Foot of a prosthetic hand, by which it screws onto the wrist. Datum: the wrist spindle's end face, 16.8 mm across; distances toward the hand are positive.
- Spindle: internal thread M12 x 1.5, 10.5 mm deep; tightened with 6 N m.
- Hand frame: flat face at +6 mm, with three M2.5 threads at (6, 7.5), (-6, 7.5) and (-10, -0.5) and a 2 mm dowel at (0, 8.2) from the axis.
- Electrical socket on the axis: 6.95 mm across, from -9.6 to -0.5 mm. A 4.5 mm plug enters from the wrist and drags on it when pulled out. Four 0.9 mm wires leave sideways toward +x, then run forward into the hand past the frame's edge, which lies 10.3 mm from the axis.
- Silicone glove: its cuff must seal on this part and stay on, inside a ring of 34.4 mm bore with two inner ribs: 33 mm across from +1.4 to +2.6 mm, and 33.6 mm across from +4 to +5 mm.
- Loads: 220 N along the axis; 30 N across, 118 mm ahead of the thread.
- 200 a year.

The stud and the flange belong on one axis, so I turn them in one piece from 7075 bar, then mill the holes and the wire slot. Anodising protects it from damp.

A 9.8 mm neck between thread and flange lets the flange seat flat on the spindle. With the 7 mm bore it is the weakest section, at 68 mm³. The load across gives 30 x 118 = 3.5 N m, or 52 MPa if the flange's seat took none of it. The alloy yields near 500.

The bore narrows to 6 mm at the wrist's end. The plug still passes, but the socket can't be dragged out with it. The screw heads sink 0.2 mm below the seat, so they never hold the flange off the spindle.

The flange is 32 mm across, with a groove 1.6 mm wide and 0.6 mm deep for a bead of the glove. A slot 3 mm wide and 3.5 mm deep in the front face leads the wires out.

CAD program (CadQuery, mm):

```python
"""Hand base. Z runs along the axis toward the hand; the spindle's end face, the brief's datum, lies at z = 209."""

import cadquery as cq

CUFF_X = 208.8
BASE_FACE = 215
BASE_SCREWS, BASE_DOWEL, BASE_SEAT, BASE_SINK_D, CABLE_SLOT = [(6, 7.5), (-6, 7.5), (-10, -0.5)], (0, 8.2), 211.7, 4.8, (3, 3.5, 13)
DOWEL_D = 2
DOWEL_SLIP_D = DOWEL_D + 0.02
DOWEL_DEPTH = 4.6
SCREW_HOLE = 2.7

# Half the section of the turned piece, as (radius, z), with its outer corners chamfered
HAND_BASE = [
    (3.3, 198.6), (5.7, 198.6), (6, 198.9),
    (6, 206.2), (5.7, 206.5), (4.9, 206.5),
    (4.9, 209), (15.7, 209), (16, 209.3),
    (16, 209.9), (15.7, 210.2), (15.4, 210.2),
    (15.4, 211.8), (15.7, 211.8), (16, 212.1),
    (16, BASE_FACE - 0.3), (15.7, BASE_FACE),
    (3.8, BASE_FACE), (3.5, BASE_FACE - 0.3),
    (3.5, 199.4), (3.25, 199.4), (3, 199.15), (3, 198.9),
]

base = cq.Workplane("XZ").polyline(HAND_BASE).close().revolve(360, (0, 0, 0), (0, 1, 0))

screw_sinks = (
    cq.Workplane("XY", origin=(0, 0, CUFF_X))
    .pushPoints(BASE_SCREWS)
    .circle(BASE_SINK_D / 2)
    .extrude(BASE_SEAT - CUFF_X)
)
screw_holes = (
    cq.Workplane("XY", origin=(0, 0, CUFF_X))
    .pushPoints(BASE_SCREWS)
    .circle(SCREW_HOLE / 2)
    .extrude(BASE_FACE - CUFF_X)
)
dowel_hole = (
    cq.Workplane("XY", origin=(0, 0, BASE_FACE))
    .center(*BASE_DOWEL)
    .circle(DOWEL_SLIP_D / 2)
    .extrude(-DOWEL_DEPTH)
)
cable_slot = (
    cq.Workplane("XY", origin=(0, 0, BASE_FACE))
    .center(CABLE_SLOT[2] / 2, 0)
    .slot2D(CABLE_SLOT[2] + CABLE_SLOT[0], CABLE_SLOT[0])
    .extrude(-CABLE_SLOT[1])
)

result = base.cut(screw_sinks).cut(screw_holes).cut(dowel_hole).cut(cable_slot)
```
